- Job: a helper pushes, steers and holds back a castered walking trainer with it, from behind.
- It joins two upright posts of 40 mm square steel tube, 730 mm apart between centres. Datum: the middle between the posts' rear faces, 1,185 mm above the floor.
- An equipment housing rides up and down close behind the posts and past the handle. It reaches up to 346 mm to each side and 130 mm behind the datum. A stop button on it reaches 169 mm behind. Hands must not be caught between button and handle.
- Load: the helper leans on the middle with 300 N, in any direction.
- Indoors, wiped daily. 300 a year.

The handle has to reach round a moving housing, so it is one U of round S235 tube, 25 mm across with a 1.2 mm wall. It is mandrel bent, welded to the posts' outer faces and powder coated.

The cross grip's centre line lies 280 mm behind the posts. That leaves 280 − 12.5 − 169 = 98 mm between grip and stop button, enough for a hand. Legs that ran straight back from the posts' centres would clear the housing by only 6.5 mm. The housing would pass, but this gap would be a finger trap: the rising housing can crush fingers that hold a leg, and a finger needs 25 mm. So the legs lie on the posts' outer faces, with their centre lines 397.5 mm from the middle. That leaves 397.5 − 12.5 − 346 = 39 mm, and makes the handle 820 mm across. The legs run 36 mm forward of the posts' rear faces and are welded along the posts. After coating, a ribbed plastic plug with a 4 mm head closes each open end, flush with the post's front face. The 70 mm bends start 210 mm back, behind the housing.

Leaning down with 300 N puts 150 N × 280 mm = 42 N m into each leg at its weld. The tube's section modulus is 510 mm³, so the stress is 82 MPa, about a third of yield. A seam above each leg and one below it run 33 mm along the post's flat. With a throat of 1.2 mm, their modulus is 2 × 1.2 × 33² / 6 = 436 mm³. About their middle they take 150 N × 300 mm = 45 N m, which is 103 MPa, about half of what a weld in S235 may bear.

A U needs two bends and two square-cut ends, with no joint where the hands run.

CAD program (CadQuery, mm):

```python
"""Push handle."""

import cadquery as cq

TRACK = 365  # half the distance between the side frames
POST = 40
RAIL_WALL = 1.2
RAIL_R = 70
HANDLE_D = 25
HANDLE_Y = 300
HANDLE_X = TRACK + (POST + HANDLE_D) / 2  # the legs lie on the posts' outer faces, a finger's room clear of the housing
HANDLE_PLUG = 4  # the head of the plug in each end, flush with the post's front face

foot = HANDLE_PLUG - POST
top = HANDLE_Y - POST / 2

PUSH_HANDLE = (
    cq.Workplane("XY")
    .moveTo(-HANDLE_X, foot)
    .lineTo(-HANDLE_X, top - RAIL_R)
    .tangentArcPoint((RAIL_R, RAIL_R))
    .lineTo(HANDLE_X - RAIL_R, top)
    .tangentArcPoint((RAIL_R, -RAIL_R))
    .lineTo(HANDLE_X, foot)
)

result = (
    cq.Workplane("XZ", origin=(-HANDLE_X, foot, 0))
    .circle(HANDLE_D / 2)
    .circle(HANDLE_D / 2 - RAIL_WALL)
    .sweep(PUSH_HANDLE)
)
```
